- The pressure body of a nitrogen spring that helps lift a robot arm.
- Datum: the rear end face, on the axis.
- Rear: a closing head with a spigot Ø70 × 12. Front: a gland with a spigot Ø70 × 30. Both seal with O-rings on the spigots. Each has four holes for M8 on an 85 mm circle, at 65, 115, 245 and 295°.
- A plunger of Ø60 dips in by a further 93 mm. It is hollow and adds 0.27 l of gas room; with the spring at its longest it reaches 20 mm past the gland.
- Charge: 165 bar at its longest. At rest the pressure should rise by no more than a quarter over the stroke.
- Worst working pressure 254 bar; a burst disc opens at 360.
- Room: 330 mm of length; an iron face runs 57 mm from the axis.
- 300 a year, in a dusty hall.

The gas room settles the shape. The plunger displaces 2,827 mm² × 93 mm = 0.26 l. With a plain Ø70 bore the gas would fill 1.19 l and its pressure would rise by 28%. So the bore is opened to Ø86 between two collars: 1.65 l, and a rise of 19%, or about 22% as nitrogen really behaves at this pressure.

The barrel is turned from C45, Ø100 outside and 297 mm long, which leaves 7 mm to the iron face.

The collars are 30 mm long. They keep the Ø70 seats for the O-rings and give the screws 15 mm of wall, with four M8 threads 20 mm deep at each end. The gas pulls on these only with the ring between bore and plunger: 25.4 MPa × 1,021 mm² / 4 = 6.5 kN each.

In the chamber the wall is 7 mm. The hoop stress at the bore is 170 MPa at 254 bar and 240 MPa when the disc opens, below the yield of C45. R4 fillets ease the chamber's corners.

The model, in CadQuery:

```python
"""Barrel. Its axis is z, which points to the front; the rear end face, the brief's datum, lies at z = 88."""

import math
import cadquery as cq

LEAD = 0.6  # lead-in chamfer of seats and shaft ends
PITCH = 1.25
TAP_DRILL = 6.8
POINT = 0.18


def polar(r, angle):
    return r * math.cos(math.radians(angle)), r * math.sin(math.radians(angle))


BASE, HEAD = 70, 18
D, BORE, CHAMBER_D = 100, 70, 86
COLLAR = 30
END = 385
SCREWS = [polar(42.5, a) for a in (65, 115, 245, 295)]
THREAD, THREAD_LENGTH = 8, 20

BARREL_X = BASE + HEAD
CHAMBER = (BARREL_X + COLLAR, END - COLLAR)  # bored out between the two collars that take the screws
CHAMBER_FILLET = 4

barrel = (
    cq.Workplane("XY", origin=(0, 0, BARREL_X))
    .circle(D / 2)
    .extrude(END - BARREL_X)
    .edges("%CIRCLE")
    .chamfer(LEAD)
)
bore = (
    cq.Workplane("XZ")
    .polyline([
        (0, BARREL_X),
        (BORE / 2 + 1, BARREL_X),
        (BORE / 2, BARREL_X + 1),
        (BORE / 2, END - 1),
        (BORE / 2 + 1, END),
        (0, END),
    ])
    .close()
    .revolve(360, (0, 0, 0), (0, 1, 0))
)
chamber = (
    cq.Workplane("XY", origin=(0, 0, CHAMBER[0]))
    .circle(CHAMBER_D / 2)
    .extrude(CHAMBER[1] - CHAMBER[0])
    .edges("%CIRCLE")
    .fillet(CHAMBER_FILLET)
)
barrel = barrel.cut(bore).cut(chamber)

depth = THREAD_LENGTH + 3 * PITCH
hole = (
    cq.Workplane("XZ")
    .polyline([
        (0, 0),
        (THREAD / 2, 0),
        (THREAD / 2, -THREAD_LENGTH),
        (TAP_DRILL / 2, -THREAD_LENGTH),
        (TAP_DRILL / 2, -depth),
        (0, -depth - POINT * TAP_DRILL),
    ])
    .close()
    .revolve(360, (0, 0, 0), (0, 1, 0))
    .val()
)
for z, direction in ((BARREL_X, -1), (END, 1)):
    face = cq.Plane(origin=(0, 0, z), xDir=(1, 0, 0), normal=(0, 0, direction))
    holes = cq.Workplane(face).pushPoints(SCREWS).eachpoint(lambda loc: hole.moved(loc), True)
    barrel = barrel.cut(holes)

result = barrel
```
